- Drives a toothed belt from a small servo motor in a robot's forearm. Two motors use it, so 2,000 a year.
- Motor shaft: Ø8 with a 2 mm key. Measured from the motor's flange, its shoulder is at 9 mm and its end at 21.3.
- A disc and an M3 screw in the shaft's end clamp the pulley against the shoulder. The disc's inner face must come to 21.5.
- Belt: 5 mm pitch, 9 mm wide, round-tooth profile H5M. The belt lengths and ratios call for 20 teeth.
- The belt must not wander off toward the motor; the disc guards the other side.
- Torque up to 1 N m, either way; speed up to 4,060 rpm.
- Dry, under a cover, 5 to 40 °C.

From shoulder to disc there are 12.5 mm. I give 2 to a flange on the motor's side and 10.5 to the teeth, which leaves the 9 mm belt 0.75 on each side. The flange stands 3 mm above the teeth, at Ø36.7. The outer side stays open, so the belt slips on before the disc closes it.

The pulley is turned from 6061, its tooth grooves are milled, its keyway is broached, and it is anodised. Light metal keeps the motor's inertia low. The key presses with 1 / 0.004 = 250 N on about 0.7 × 11.5 mm, or 31 MPa, which the alloy takes.

The pulley ends 0.2 mm beyond the shaft, so the screw clamps the pulley and not the shaft's end. Twenty teeth give a tip diameter of 30.7 mm and leave about 8 mm of metal between keyway and tooth roots.

The model, in FreeCAD:

```python
"""Wrist pulley. z = 0 is its outer end, on which the disc bears, 21.5 mm from the motor's flange; z runs toward the motor."""

import math
import FreeCAD as App
import Part
from FreeCAD import Vector

BELT_PITCH = 5
BELT_LINE = 0.57
TOOTH_DEEP, TOOTH_ROOT_R, TOOTH_TIP_R, TOOTH_FLARE = 2.2, 1.6, 0.45, 6  # the groove of ISO 13050 H5M

MOTOR_SHAFT = 8
MOTOR_COLLAR = 9  # from the flange to the shaft's shoulder
MOTOR_REACH = 21.5  # from the flange to the cap that clamps a hub on the shaft
MOTOR_KEY = 2
WRIST_TEETH = 20
WRIST_FLANGE = 2
WRIST_TRACK = MOTOR_REACH - MOTOR_COLLAR - WRIST_FLANGE  # the teeth run from z = 0 to here
LIP = 3  # how far the flange stands over the teeth
CHAMFER = 0.3
Z = Vector(0, 0, 1)


def polar(r, angle, centre=Vector(0, 0, 0)):
    return centre + Vector(r * math.cos(math.radians(angle)), r * math.sin(math.radians(angle)), 0)


def pitch_r(teeth):
    return teeth * BELT_PITCH / math.tau


def pulley_r(teeth):
    return pitch_r(teeth) - BELT_LINE


def key_top(bore, key):
    """DIN 6885: from the axis to the top of the hub's keyway."""
    return bore / 2 + {2: 1, 5: 2.3}[key]


def keyway(bore, key, long):
    return Part.makeBox(key_top(bore, key), key, long, Vector(0, -key / 2, 0))


def pulley_teeth(teeth):
    """Grooves with a round root and flared flanks, between rounded tips."""
    tip = pulley_r(teeth)
    root = tip - TOOTH_DEEP + TOOTH_ROOT_R
    normal = TOOTH_FLARE + 90  # of the upper flank, into the tooth

    # centre of the tip's rounding, across and along the upper flank
    across = TOOTH_ROOT_R + TOOTH_TIP_R - root * math.sin(math.radians(TOOTH_FLARE))
    along = math.sqrt((tip - TOOTH_TIP_R) ** 2 - across ** 2)
    tip_angle = TOOTH_FLARE + math.degrees(math.atan2(across, along))
    centre = polar(tip - TOOTH_TIP_R, tip_angle)

    flank_in = polar(TOOTH_ROOT_R, normal, Vector(root, 0, 0))
    flank_out = polar(TOOTH_TIP_R, normal - 180, centre)
    round_mid = polar(TOOTH_TIP_R, (normal - 180 + tip_angle) / 2, centre)
    round_end = polar(tip, tip_angle)

    def below(p):
        return Vector(p.x, -p.y, 0)

    one = [
        Part.Arc(below(round_end), below(round_mid), below(flank_out)).toShape(),
        Part.LineSegment(below(flank_out), below(flank_in)).toShape(),
        Part.Arc(below(flank_in), Vector(root - TOOTH_ROOT_R, 0, 0), flank_in).toShape(),
        Part.LineSegment(flank_in, flank_out).toShape(),
        Part.Arc(flank_out, round_mid, round_end).toShape(),
        Part.Arc(round_end, polar(tip, 180 / teeth), polar(tip, 360 / teeth - tip_angle)).toShape(),
    ]
    edges = [e.rotated(Vector(0, 0, 0), Z, 360 * k / teeth) for k in range(teeth) for e in one]
    return Part.Face(Part.Wire(edges))


tip = pulley_r(WRIST_TEETH)
long = WRIST_TRACK + WRIST_FLANGE

# toothed track, with its outer end chamfered by a 45 degree cone
track = pulley_teeth(WRIST_TEETH).extrude(Vector(0, 0, WRIST_TRACK))
track = track.common(Part.makeCone(tip - CHAMFER, tip - CHAMFER + WRIST_TRACK, WRIST_TRACK))

flange = Part.makeCylinder(tip + LIP, WRIST_FLANGE, Vector(0, 0, WRIST_TRACK))
flange = flange.makeChamfer(CHAMFER, [e for e in flange.Edges if e.CenterOfMass.z > long - 0.01])

# bore, chamfered at both ends
r = MOTOR_SHAFT / 2
bore = Part.Face(Part.makePolygon([
    Vector(0, 0, 0),
    Vector(r + CHAMFER, 0, 0),
    Vector(r, 0, CHAMFER),
    Vector(r, 0, long - CHAMFER),
    Vector(r + CHAMFER, 0, long),
    Vector(0, 0, long),
    Vector(0, 0, 0),
])).revolve(Vector(0, 0, 0), Z, 360)

pulley = track.fuse(flange).removeSplitter()
pulley = pulley.cut(bore)
pulley = pulley.cut(keyway(MOTOR_SHAFT, MOTOR_KEY, long))

result = pulley
Part.show(result)
```
